Rain must not get in between a cabinet's frame tubes and its screwed-on side panels. One strip seals each horizontal joint; 160 are needed a year.

- Lies on the flat outer face of a steel tube, 632 mm long. On the lower tubes the flat ends 6 mm above the line of the nuts, where the tube's 2 mm edge radius begins.
- Three rivet nuts stand in that face, at the middle and 270 mm to each side. Their heads are 10 mm across and 1 mm high.
- The panel is drawn down hard onto those heads, so the gap to be sealed is 1 mm.
- The panel's lower edge runs 8 mm below the line of the nuts, and no seal may show beneath it.
- At each end a neighbouring corner strip needs the last 1.5 mm of the face.
- Stays in place while the panel is off.

The nut heads set the gap at 1 mm, so the seal only has to be a little thicker than that. Closed-cell foam of 1.5 mm is squeezed by a third, which closes the joint at the screws. Midway between them, 270 mm apart, it can't be counted on to keep out rain. Even soft foam, at about 0.03 N/mm², pushes with 0.5 N on each millimetre of strip. That steady load would bow half the height of a 2 mm aluminium panel by 2 mm, so the panel yields until the foam has lost about 0.4 mm of its 0.5 mm of squeeze. Each joint must get two more nuts and screws, 120 mm to each side of the middle, and the strip two more holes. With at most 150 mm between screws, the same sum gives a bow of 0.14 mm and leaves over 0.3 mm of squeeze. An adhesive back holds it to the tube when the panel comes off.

The strip is 16 mm wide, 8 mm to each side of the nuts, so it ends flush with the panel's lower edge. Holes of 10.5 mm clear the 10 mm heads and leave 2.75 mm of foam on both sides of each, so the seal isn't broken there. On the lower tubes the strip's top 2 mm hangs over the rounded edge, which leaves only 0.75 mm on the flat above each hole; the full 2.75 mm below the hole keeps out the rain. At 629 mm long it leaves the corner strips their 1.5 mm at both ends. It is laser cut from sheet, with no cutting die to pay for.

CAD program (OpenSCAD, mm):

```openscad
// Panel gasket.

$fn = 96;

frame_half = 395;  // half the width
frame_cut = 79;    // the cut of each corner
rail_l = 2 * (frame_half - frame_cut);
panel_screw_x = [-270, 0, 270];
deck_gasket_t = 1.5;
strip_w = 16;       // foam behind the panels
gasket_hole = 10.5; // its holes round the rivet nuts
length = rail_l - 2 * deck_gasket_t;
holes = panel_screw_x;

linear_extrude(deck_gasket_t)
    difference() {
        square([length, strip_w], center = true);
        for (x = holes)
            translate([x, 0])
                circle(d = gasket_hole);
    }
```
